The roof of an outdoor transformer has to keep rain from the air outlets below it, and come off when the unit is lifted by crane. Positions count from the middle of the case, heights from the ground.

- Side panels: outer faces 884 mm apart. Their top edges are flat at 1,165 mm, to 357 from the middle, then fall at 45 degrees to 405. M6 threads sit at ±220, 1,155 up.
- Outlets, front and rear: the lowest slot edge is 329 from the middle and 1,050 up.
- Covers: each is drawn outward and 18 degrees down with the hood in place. Its top edge starts 251 from the middle, 1,128 up.
- Baffles: two angles of 2 mm steel, 874 long, are spot-welded under the flat top, 244 from the middle. They hang down to 1,124, behind the covers' top edges, and keep rods and blown rain from passing over these.
- Limits: 1,000 wide, 1,050 deep and 1,300 high.
- Two people lift it straight off.
- NEMA 3R.
- 300 a year.

I make the roof from one sheet of 2 mm DC01, laser-cut, bent and powder-coated. It weighs about 15 kg, or 16 with the baffles, which suits two people.

The flat top is 716 mm deep. At each end an eave 142 mm long slopes down at 45 degrees, to 458 mm from the middle. Its lower edge is then 128 mm in front of the lowest outlet and 16 mm above it, so only nearly level rain gets in. A cover drawn out at 18 degrees still passes about 5 mm below that edge.

Skirts 24 mm deep lap over the side panels with 0.5 mm of play each side. Four 8 mm holes in them take the screws, so no screw pierces the roof itself.

The skirts are bent first. Bending the eaves then closes the skirts' mitres to 0.6 mm. These seams lie outside the side panels. At each end of a ridge a bend relief about 5 mm wide stays open and reaches 3 mm inside the panels' outer faces, but it lies 26 mm in front of the lowest outlet. So I leave seams and reliefs unwelded; a rain test must confirm it.

The model, in OpenSCAD:

```openscad
// Hood. Top face on z = 0. Two eaves slope from the flat top, and the skirts at each side meet in mitres.

$fn = 96;
eps = 0.001;

SHEET = 2;  // panels: thickness and inside bend radius
SHEET_R = 2;
CLEARANCE_HOLE = [[6, 8], [8, 9], [10, 11], [12, 13.5]];
WIDTH = 889;
SLOPE = 45;  // eaves
RIDGE_X = 358;
EAVE_L = 142;
SKIRT = 24;
SKIRT_RELIEF = 3;
SKIRT_SEAM = 0.6;
SCREW_D = 6;
SCREW_EDGE = 13;  // screw holes below the top face
HOOD_SCREW_X = 220;
SIDES = [1, -1];

// Unit normal to the left of the line from a to b.
function left(a, b) = [a.y - b.y, b.x - a.x] / norm(b - a);

// The corners of a path that runs so far to the left of the given one.
function beside(path, distance) =
    let (last = len(path) - 1)
    [for (k = [0 : last])
        let (a = left(path[max(k - 1, 0)], path[max(k, 1)]),
             b = left(path[min(k, last - 1)], path[min(k + 1, last)]))
        path[k] + (a + b) * distance / (1 + a * b)];

// A path with left turns, moved to the left and rounded about the given bend centres.
function bent_face(path, distance, centre_distance) =
    let (last = len(path) - 1,
         ends = beside(path, distance),
         centres = beside(path, centre_distance),
         r = centre_distance - distance)
    [
        ends[0],
        for (k = [1 : last - 1])
            let (a = left(path[k - 1], path[k]),
                 b = left(path[k], path[k + 1]),
                 start = atan2(-a.y, -a.x),
                 turn = acos(a * b),
                 steps = round($fn * turn / 360))
            for (i = [0 : steps])
                let (angle = start + turn * i / steps)
                centres[k] + r * [cos(angle), sin(angle)],
        ends[last]
    ];

// Section of bent stock. The path runs along the outer face through the sharp corners, with the metal to its left.
module bent_section(path, thickness, radius) {
    near = bent_face(path, 0, thickness + radius);
    far = bent_face(path, thickness, thickness + radius);
    polygon(concat(near, [for (i = [len(far) - 1 : -1 : 0]) far[i]]));
}

// A panel with both edges turned up, centred on the origin.
module tray_section(width, rim) {
    bent_section([[-width / 2, rim], [-width / 2, 0], [width / 2, 0], [width / 2, rim]], SHEET, SHEET_R);
}

// A panel along +x from the origin, with its skirts down.
module panel(length) {
    rotate([-90, 0, -90])
        linear_extrude(length)
            tray_section(WIDTH, SKIRT);
}

// Extrudes an XZ profile to both sides of y = 0.
module across(width) {
    rotate([90, 0, 0])
        linear_extrude(width, center = true)
            children();
}

run = cos(SLOPE);
fall = sin(SLOPE);
tip_x = RIDGE_X + EAVE_L * run;
tip_z = -EAVE_L * fall;
roof = [[tip_x, tip_z], [RIDGE_X, 0], [-RIDGE_X, 0], [-tip_x, tip_z]];

module skirted_panels() {
    difference() {
        union() {
            translate([-(RIDGE_X - SKIRT_RELIEF), 0, 0])
                panel(2 * (RIDGE_X - SKIRT_RELIEF));
            for (turn = [0, 180])
                rotate([0, 0, turn])
                    translate([RIDGE_X, 0, 0])
                        rotate([0, SLOPE, 0])
                            translate([SKIRT_RELIEF, 0, 0])
                                panel(EAVE_L - SKIRT_RELIEF);
        }
        // mitre seams
        across(2 * WIDTH)
            for (end = SIDES)
                translate([end * RIDGE_X, 0])
                    rotate(-end * SLOPE / 2)
                        square([SKIRT_SEAM, 3 * SKIRT], center = true);
    }
}

difference() {
    union() {
        skirted_panels();
        // the roof joins the panels over the ridges, eps inside their faces
        across(2 * (WIDTH / 2 - SHEET - SHEET_R - SKIRT_RELIEF / 2))
            offset(delta = -eps)
                bent_section(roof, SHEET, SHEET_R);
    }
    // screw holes in the skirts
    across(2 * WIDTH)
        for (end = SIDES)
            translate([end * HOOD_SCREW_X, -SCREW_EDGE])
                circle(d = lookup(SCREW_D, CLEARANCE_HOLE));
}
```
